When the dust bin of a robot vacuum is pulled out, nothing may fall back through its inlet. Give it a flap that the air opens and that shuts by itself.

The inlet is a hole 66 × 11 mm with 3.5 mm corners in the bin's upright front wall. Take its centre as datum. The flap works on the inside of that wall, which is flat and nearly vertical. Inside the bin, a filter tray hangs 9.5 mm above the datum and the floor lies 15.8 mm below it; to the sides there is plenty of room.

Air, dust, hair and the odd crumb pass it whenever the robot runs. The owner rinses the bin. 100,000 a year, and it should cost next to nothing.

A hinged flap needs pins, and hair would wrap round them. A plain sheet of rubber, glued along its top edge only, is its own hinge and has nothing to catch.

The sheet is 72 × 18 mm, which covers the hole by 3 mm at each end and 3.5 mm above and below. The upper 3.5 mm is the glued strip. Its top edge stays 0.5 mm under the filter tray.

Thickness is a balance: thin rubber opens easily, thick rubber falls back flat. At 0.8 mm, with 14.5 mm free and a modulus of about 3 MPa, some 270 Pa on the 66 × 11 mm of the hole bends the lower edge 5 mm inward (24 × 3 × 72 × 0.8³/12 × 5 / (66 × 11³ × (4 × 14.5 − 11)) MPa). How far it opens with the real fan is to be tested.

With one thickness and a flat outline, a steel-rule die cuts it from sheet, so there is no mould to pay for. The corners have a 2 mm radius, so they don't curl or tear.

The model, in CadQuery:

```python
"""Inlet flap, drawn lying flat. The origin is the middle of the hole, on the inside of the bin's wall; +y is up, and +z points into the bin."""

import cadquery as cq

INLET = (68, 12, 30)  # mouth of the channel ahead of the bin, 2 wider and 1 higher than the bin's hole: width, height, and its middle's height above the ground (not used here)

flap = (
    cq.Workplane("XY")
    .rect(INLET[0] + 4, INLET[1] + 6)
    .extrude(0.8)
    .edges("|Z")
    .fillet(2)
)

result = flap
```
